This is the inner end of a level tool arm that an operator swings by hand and friction then holds. Datum: the pivot pin's axis, with the arm pointing along 0 degrees.

- Pivot pin: 9.95 mm.
- Bronze washers, 19 mm across, press on it from above and below with 1.45 kN. The space between them is 16 mm. The upper washer is 1 mm thick, and a ring 23 mm across lies on it, which the arm must clear.
- A fixed 4 mm dowel stands half out of the pin, its axis at 5 mm radius. With the arm in mid-swing it lies at 215 degrees (counter-clockwise from above). It must end the swing 15 degrees either way.
- The arm's tube is 20 mm across and starts 42 mm out. It has a 9.96 mm spigot 13.5 mm long, with an upright 3 mm cross hole 7 mm from its shoulder.
- A hand may push 100 N at 235 mm, in any direction.

The arm's 20 mm diameter carries straight on into this piece, so it is a 20 mm round with flats milled above and below to 16 mm. The flats are 12 mm wide and give the washers their friction faces. The tail ends 12 mm behind the pin.

The stop costs no extra parts. An arc slot 4.1 mm wide at 5 mm radius, centred on 215 degrees, lets the dowel travel 15 degrees each way. After friction has taken 5 N m, a 100 N push leaves 18.5 N m, or 3.7 kN on the slot's end. Over 2 x 16 mm that is 116 MPa. A downward push bends the section at the pivot to about 100 MPa. 7075 leaves room for both.

The socket is 10 mm wide and 14.5 mm deep, so the spigot's shoulder seats before its tip. 5 mm of wall surrounds it, and a 3 mm hole takes the cross pin.

Everything is milled from bar.

The model, in FreeCAD:

```python
"""Upper root."""

import math

import FreeCAD as App
import Part
from FreeCAD import Vector

DRILL_POINT = 0.3  # length of a 118 degree point, in diameters
LEAD_IN = 0.3
PIN_D = 10
DOWEL_R = PIN_D / 2
KEYWAY_W = 4.1
ROOT_D, ROOT_T, ROOT_L, ROOT_TAIL, ROOT_FACE_D = 20, 16, 42, 12, 25
ARM_YAW = 35
ARM_SWING = 15  # each way
SPIGOT_D = 10
SOCKET_DEPTH = 14.5
CROSS_PIN_D = 3
CROSS_PIN_AT = 7
X = Vector(1, 0, 0)
Z = Vector(0, 0, 1)


def drilled(d, depth):
    """A blind hole in the root's end face, with the drill's point."""
    point = DRILL_POINT * d
    bore = Part.makeCylinder(d / 2, depth, Vector(ROOT_L - depth, 0, 0), X)
    tip = Part.makeCone(0, d / 2, point, Vector(ROOT_L - depth - point, 0, 0), X)
    return [bore, tip]


def slot_middle(side):
    """Where the dowel lies in a root's slot, in degrees from the arm."""
    return 180 - side * ARM_YAW


def arc_slot(r, start, end, width, height):
    """A round-ended slot along an arc about z, cut height each way from z = 0."""

    def at(radius, degrees, ahead=0):
        a = math.radians(degrees)
        return Vector(
            radius * math.cos(a) - ahead * math.sin(a),
            radius * math.sin(a) + ahead * math.cos(a),
            -height,
        )

    w = width / 2
    middle = (start + end) / 2
    edges = [
        Part.Arc(at(r + w, start), at(r + w, middle), at(r + w, end)).toShape(),
        Part.Arc(at(r + w, end), at(r, end, w), at(r - w, end)).toShape(),
        Part.Arc(at(r - w, end), at(r - w, middle), at(r - w, start)).toShape(),
        Part.Arc(at(r - w, start), at(r, start, -w), at(r + w, start)).toShape(),
    ]
    return Part.Face(Part.Wire(edges)).extrude(Vector(0, 0, 2 * height))


side = -1

root = Part.makeCylinder(ROOT_D / 2, ROOT_L + ROOT_D, Vector(-ROOT_D, 0, 0), X)

# the tail is round about the pin
tail_arc = Part.Arc(
    Vector(0, ROOT_TAIL, -ROOT_D), Vector(-ROOT_TAIL, 0, -ROOT_D), Vector(0, -ROOT_TAIL, -ROOT_D)
).toShape()
tail_sides = Part.makePolygon([
    Vector(0, -ROOT_TAIL, -ROOT_D),
    Vector(2 * ROOT_L, -ROOT_TAIL, -ROOT_D),
    Vector(2 * ROOT_L, ROOT_TAIL, -ROOT_D),
    Vector(0, ROOT_TAIL, -ROOT_D),
])
tail = Part.Face(Part.Wire([tail_arc] + tail_sides.Edges)).extrude(Vector(0, 0, 2 * ROOT_D))
root = root.common(tail)

for way in (-1, 1):  # friction faces
    relief = Part.makeCylinder(ROOT_FACE_D / 2, ROOT_T, Vector(0, 0, way * ROOT_T - ROOT_T / 2))
    root = root.cut(relief.rotated(Vector(0, 0, 0), Z, 180))  # seam out past the tail

# pin hole with its lead-ins, turned so that the seam falls in the dowel's slot
pin_hole = [
    Part.makeCylinder(PIN_D / 2, 2 * ROOT_D, Vector(0, 0, -ROOT_D)),
    Part.makeCone(PIN_D / 2 + LEAD_IN, PIN_D / 2, LEAD_IN, Vector(0, 0, -ROOT_T / 2)),
    Part.makeCone(PIN_D / 2, PIN_D / 2 + LEAD_IN, LEAD_IN, Vector(0, 0, ROOT_T / 2 - LEAD_IN)),
]
for tool in pin_hole:
    root = root.cut(tool.rotated(Vector(0, 0, 0), Z, slot_middle(side)))

# the dowel ends the swing at both ends of this slot
root = root.cut(
    arc_slot(DOWEL_R, slot_middle(side) - ARM_SWING, slot_middle(side) + ARM_SWING, KEYWAY_W, ROOT_D)
)

# socket for the arm's spigot
for tool in drilled(SPIGOT_D, SOCKET_DEPTH):
    root = root.cut(tool)
root = root.cut(
    Part.makeCone(SPIGOT_D / 2, SPIGOT_D / 2 + LEAD_IN, LEAD_IN, Vector(ROOT_L - LEAD_IN, 0, 0), X)
)
root = root.cut(
    Part.makeCylinder(CROSS_PIN_D / 2, 2 * ROOT_D, Vector(ROOT_L - CROSS_PIN_AT, 0, -ROOT_D))
)

result = root
Part.show(result)
```
